Water and air equipment in a machine's service bay hangs on one upright plate. Positions are from the plate's foot and centre line, seen from the rear.

- It stands on steel beds and reaches a ceiling bar 1905 above them. It is welded to both.
- Each unit has two M5 screws, one above the other. Centre and pitch:
  - pump, 6.5 kg: -105, 1055; 240
  - filter, 2.2 kg: 110, 1311; 60
  - air unit, 1.5 kg: 80, 1465; 110
  - two heaters, 3.4 kg each: ±245, 965; 400
  - valve island, 2.6 kg: 115, 1725; 100
- Units are changed from the rear only; nobody can reach behind the plate.
- A 40 mm pipe passes at 0, 710.
- Hoses and leads run down at ±195, -160, -220 and -285 and need tying.
- Leaks and damp air occur. 20 a year.

Nobody can hold a nut behind this plate, so the threads must be in the plate itself. That sets the thickness: 3 mm gives an M5 thread nearly four turns, while 1.5 mm would give fewer than two.

It is 304 sheet, cut by laser, 600 wide and 1905 high. The width takes both heaters at ±245 with their feet and leaves an edge for the outermost hose.

A 24 mm flange is folded at foot and head. The flanges give flat faces to weld to the beds and the bar, and stiffen the ends. The units weigh under 20 kg together, so their weight bends the plate little. A push does more, as the long edges are flat: 100 N at mid-height, as when a unit is changed, would bow the sheet alone by 13 mm even with both ends held stiffly, and the pump could shake it. So two 304 bars, 20 x 4, are stitch-welded on edge up its back at ±265 from flange to flange, and their ends are welded to the flanges; the same push then moves it less than 2 mm, the sheet's own dip between the bars included.

Twelve holes are tapped M5. The pipe gets a 44 hole, with 2 mm of room all round. Fourteen pairs of small slots take cable ties directly, which saves as many separate tie mounts.

The part in CadQuery (millimetres):

```python
"""Media plate, drawn lying: y is the height above its foot, and z = 0 is the rear face, which carries the units."""

import cadquery as cq


def span(size, middle=0):
    return (middle - size / 2, middle + size / 2)


def grid(xs, ys):
    """All points of those coordinates; each is a number or several."""
    xs, ys = (v if isinstance(v, (tuple, list)) else (v,) for v in (xs, ys))
    return [(x, y) for x in xs for y in ys]


BED_Z = 235
HEAD_Z = 2140
OVERFLOW_D = 40
OVERFLOW_Z = 945
TANK_X = -450
MEDIA_W = 600
MEDIA_T = 3
MEDIA_FLANGE = 24
BAR, BARS_X = (4, 20), span(530)  # stiffeners on edge, within the flanges' depth
DIP_PIPE_AT = (105, -54, 0)
WATER_MAIN_Z = 1480
FILTER_HEAD = -66
MEDIA = {  # pitch of the two screws, places on the plate
    "Water pump": (240, [(-DIP_PIPE_AT[0], 1290)]),
    "Water filter": (60, [(110, WATER_MAIN_Z - FILTER_HEAD)]),
    "Air service unit": (110, [(80, 1700)]),
    "Air heater": (400, [(245, 1200), (-245, 1200)]),
    "Valve island": (100, [(115, 1960)]),
}
TIE_SLOT = (6, 4)
TIE_SPAN = 10
MEDIA_LANE_X, MEDIA_LANE_TIES_Z = 195, (720, 1090, 1600)  # pilot hoses and sensor leads run down both sides of the media plate
FILL_TIES_Z, AIR_MAIN_TIES_Z = (500, 900), (500, 725, 950, 1175, 1400)
AIR_MAIN_TOP_TIE = (-MEDIA_LANE_X - 25, MEDIA_LANE_TIES_Z[-1])

SUPPLY_UNIONS = {"water": (290, 300, 0), "air": (165, 300, 0)}  # as seen from behind


def ear_holes(table):
    return [(x, y + end) for pitch, places in table.values() for x, y in places for end in span(pitch)]


# Sheet folded down at both ends, the inside radius is one thickness
length = HEAD_Z - BED_Z
inside = (
    cq.Workplane("XY", origin=(0, MEDIA_T, -MEDIA_FLANGE))
    .box(MEDIA_W, length - 2 * MEDIA_T, MEDIA_FLANGE - MEDIA_T, centered=(True, False, False))
    .edges("|X and >Z")
    .fillet(MEDIA_T)
)
plate = (
    cq.Workplane("XY", origin=(0, 0, -MEDIA_FLANGE))
    .box(MEDIA_W, length, MEDIA_FLANGE, centered=(True, False, False))
    .edges("|X and >Z")
    .fillet(2 * MEDIA_T)
    .cut(inside)
)

# Two bars welded up its back, from flange to flange; their corners are rounded to fit the folds
plate = plate.union(
    cq.Workplane("XY", origin=(0, MEDIA_T, -MEDIA_T - BAR[1]))
    .pushPoints(grid(BARS_X, 0))
    .box(BAR[0], length - 2 * MEDIA_T, BAR[1], centered=(True, False, False))
)

# Pairs of slots for ties round the cables and hoses that run along the plate
ties = (
    grid(span(2 * MEDIA_LANE_X), MEDIA_LANE_TIES_Z)
    + grid(SUPPLY_UNIONS["water"][0] + TANK_X, FILL_TIES_Z)
    + grid(SUPPLY_UNIONS["air"][0] + TANK_X, AIR_MAIN_TIES_Z)
    + grid(*AIR_MAIN_TOP_TIE)
)
slots = [(x + side, z) for x, z in ties for side in span(TIE_SPAN)]

# The heights of holes and slots count from the floor, BED_Z below the plate's lower end
result = (
    plate.copyWorkplane(cq.Workplane("XY", origin=(0, -BED_Z, 0)))
    .pushPoints(ear_holes(MEDIA))
    .hole(5, MEDIA_T)
    .pushPoints([(0, OVERFLOW_Z)])
    .hole(OVERFLOW_D + 4, MEDIA_T)
    .pushPoints(slots)
    .rect(TIE_SLOT[1], TIE_SLOT[0])
    .cutBlind(-MEDIA_T)
)
```
